- Job: joins the left hip drive of a child's walking exoskeleton to the pelvis frame. Indoor use; 3 a year.
- Datum: hip axis and mid-plane of the leg, in mm.
- Outboard: roller bearing 70 x 10, from 9 to 19 out. Gear housing, 92 across, seats at 17 out, with eight M5 screws on an 81 circle, every 45° from straight down, and two 4 mm dowels on an 83 circle, one 22.5° behind straight down and one opposite.
- Turning link: 64 wide, 22 thick. Inside radius 51 it fills only 8 in to 5 out, plus a 52 boss up to the bearing; its round end has radius 32. It swings 30° back to 120° forward and must stop 4° beyond.
- Pelvis bracket, 32 behind: M8 clear hole 62 up, M8 thread 110 up, 8 mm dowels 77 and 96 up, projecting 10.
- Inboard, at 11 in: corset, two M5, 95 up, 13 either side; guard disc, two M3, 58 up, 7 either side, and 3 mm dowels 45 and 61 up.
- Loads: 130 N·m about the axis, 54 N·m of roll.

The part is a bearing seat on a short, stiff bar, with accurate holes on several faces. At three a year it is milled from 7075-T6 plate, from both sides; the edge holes are drilled in a jig.

The ring is 92 mm across and runs from 6 to 17 mm outboard, so it clears the turning link by 1 mm. Its 70 mm seat is 8 mm deep and leaves 2 mm of the bearing to centre the gear housing. A 62 mm bore leaves a lip behind the bearing.

The bar is 64 x 22 mm. It keeps its full thickness to 32.5 mm from the axis, 0.5 mm short of the link's round end. Its flanks there are cut at the two stop angles, so they meet the link over the 13 mm or more that it is thick there.

The roll goes into the bracket's dowels, 19 mm apart: 54 / 0.019 = 2.8 kN each, or 36 MPa on 8 x 10 mm. Their holes are 0.03 mm large, so the upright slides on. The M8 hole at 110 mm runs right through, for a bolt from the front.

CAD program (OpenSCAD, mm):

```openscad
// Left hip upright. The origin is on the hip axis in the leg's mid-plane; X points straight down, Y to the rear and Z outboard, so the bar runs up along -X.

$fn = 96;
RING_FN = 192;
EPS = 0.01;

LEFT = 1;
RIGHT = -1;
SIDES = [LEFT, RIGHT];
HIP_RANGE = [-30, 120];

HOLDER_T = 22;
HOLDER_W = 64;
FACE = HOLDER_T / 2;
FLANGE_Z = 6;
NAVE_R = HOLDER_W / 2;
NAVE_PLAY = 0.5;
ROOT_R = 8;
STOP_CORNER_R = 3.2;
OVERTRAVEL = 4;  // the hard stops lie so far past the range, and a drive at full speed stops within 3.3 degrees
SEAT_END = 17;  // the fixed link's ring is the output bearing's seat
LIP_BORE = 62;
LINK_SCREW_R = 40.5;
LINK_SCREWS = 8;
LINK_DOWEL = [4, 10];
LINK_DOWEL_R = 41.5;
DOWEL_PLAY = 0.03;
HOUSING_D = 92;
ROLLER_D = 70;
ROLLER_Z = [9, 19];
DISC_SCREW_AT = [-58, 7];
DISC_DOWEL = [3, 10];
DISC_DOWEL_AT = [-45, -61];
UPRIGHT_TOP = 122;
KNUCKLE_R = 10;
KNUCKLE_BOLT_H = 110;
BEAM_BOLT_H = 62;
PELVIS_DOWEL = [8, 20];
PELVIS_DOWEL_H = [77, 96];  // two in each end of a bracket set the leg square and take its sideways moment
CORSET_SCREW_AT = [13, 95];
PITCH = [[2, 0.4], [3, 0.5], [4, 0.7], [5, 0.8], [6, 1], [8, 1.25]];
CLEAR = [[2, 2.4], [3, 3.4], [4, 4.5], [5, 5.5], [6, 6.6], [8, 9]];
TAP_DRILL = [[2, 1.6], [3, 2.5], [4, 3.3], [5, 4.2], [6, 5], [8, 6.8]];

// Drilling directions, as rotations of +Z
UP = [0, 0, 0];
DOWN = [180, 0, 0];
REARWARD = [-90, 0, 0];
FORWARD = [90, 0, 0];

first = -HIP_RANGE[1] - OVERTRAVEL;
last = -HIP_RANGE[0] + OVERTRAVEL;

function polar(radius, degrees) = [radius * cos(degrees), radius * sin(degrees)];

function bolt_circle(radius, count, z, start = 0) =
    [for (k = [0 : count - 1]) let (p = polar(radius, start + 360 * k / count)) [p[0], p[1], z]];

function sector(start, end, reach) =
    concat([[0, 0]], [for (k = [0 : 4]) polar(reach, start + (end - start) * k / 4)]);

module drill(mouths, along, d, depth) {
    for (mouth = mouths)
        translate(mouth) rotate(along) translate([0, 0, -EPS])
            cylinder(d = d, h = depth + EPS);
}

module tap(mouths, along, d, depth) {
    drill(mouths, along, d, depth);
    drill(mouths, along, lookup(d, TAP_DRILL), depth + 3 * lookup(d, PITCH));
}

// Reamed for half of a dowel's length.
module dowel_holes(mouths, along, dowel, play = 0) {
    drill(mouths, along, dowel[0] + play, dowel[1] / 2 + 0.5);
}

// The room that the moving link sweeps at one end of its swing
module paddle(angle) {
    rotate(angle) translate([0, -HOLDER_W / 2])
        square([2 * UPRIGHT_TOP, HOLDER_W]);
}

module bar_and_ring() {
    difference() {
        translate([-UPRIGHT_TOP, -HOLDER_W / 2]) square([UPRIGHT_TOP, HOLDER_W]);
        paddle(first);
    }
    circle(d = HOUSING_D, $fn = RING_FN);
}

module plan() {
    // the rear root is wide, the one at the hard stop is tight
    for (half = [[0, ROOT_R], [-2 * UPRIGHT_TOP, STOP_CORNER_R]])
        intersection() {
            offset(r = -half[1]) offset(delta = half[1]) bar_and_ring();
            translate([-2 * UPRIGHT_TOP, half[0]]) square([4 * UPRIGHT_TOP, 2 * UPRIGHT_TOP]);
        }
}

module under_ring() {
    difference() {
        plan();
        circle(NAVE_R + NAVE_PLAY, $fn = RING_FN);
        polygon(sector(first, last, 2 * UPRIGHT_TOP));
        paddle(first);
        paddle(last);
    }
}

module bearing_seat() {
    rotate_extrude($fn = RING_FN)
        polygon([
            [0, FLANGE_Z - EPS],
            [LIP_BORE / 2, FLANGE_Z - EPS],
            [LIP_BORE / 2, ROLLER_Z[0]],
            [ROLLER_D / 2, ROLLER_Z[0]],
            [ROLLER_D / 2, SEAT_END - 0.3],
            [ROLLER_D / 2 + 0.3, SEAT_END],
            [ROLLER_D / 2 + 0.3, SEAT_END + EPS],
            [0, SEAT_END + EPS]
        ]);
}

// The fixed side of the hip: a ring round the roller bearing, on a bar that runs up the limb.
// The bar keeps its full thickness under the ring, right up to the output link's nave, and its two flanks there are the hard stops.
module fixed_link() {
    difference() {
        union() {
            translate([0, 0, FLANGE_Z]) linear_extrude(FACE - FLANGE_Z) plan();
            translate([0, 0, -FACE]) linear_extrude(FACE + FLANGE_Z + EPS) under_ring();
            translate([0, 0, FACE - EPS])
                cylinder(d = HOUSING_D, h = SEAT_END - FACE + EPS, $fn = RING_FN);
        }
        bearing_seat();
    }
}

// Rounds both edges of the bar's top end
module knuckle_cutter() {
    rotate([90, 0, 0]) linear_extrude(HOLDER_W + 2, center = true)
        difference() {
            translate([-UPRIGHT_TOP - 1, -FACE - 1]) square([KNUCKLE_R + 1, HOLDER_T + 2]);
            translate([-UPRIGHT_TOP, -FACE])
                offset(r = KNUCKLE_R) offset(delta = -KNUCKLE_R)
                    square([3 * KNUCKLE_R, HOLDER_T]);
        }
}

module flange_holes() {
    tap(bolt_circle(LINK_SCREW_R, LINK_SCREWS, SEAT_END), DOWN, 5, 9.5);
    dowel_holes(bolt_circle(LINK_DOWEL_R, 2, SEAT_END, 180 / LINK_SCREWS), DOWN, LINK_DOWEL);
    tap([for (side = SIDES) [DISC_SCREW_AT[0], side * DISC_SCREW_AT[1], -FACE]], UP, 3, 6);
    dowel_holes([for (x = DISC_DOWEL_AT) [x, 0, -FACE]], UP, DISC_DOWEL);
}

module upright_holes() {
    flange_holes();
    tap([for (way = SIDES) [-CORSET_SCREW_AT[1], way * CORSET_SCREW_AT[0], -FACE]], UP, 5, 12);
    drill([[-KNUCKLE_BOLT_H, -HOLDER_W / 2, 0]], REARWARD, lookup(8, CLEAR), HOLDER_W + EPS);
    tap([[-BEAM_BOLT_H, HOLDER_W / 2, 0]], FORWARD, 8, 16);
    dowel_holes([for (h = PELVIS_DOWEL_H) [-h, HOLDER_W / 2, 0]], FORWARD, PELVIS_DOWEL, DOWEL_PLAY);
}

difference() {
    fixed_link();
    knuckle_cutter();
    upright_holes();
}
```
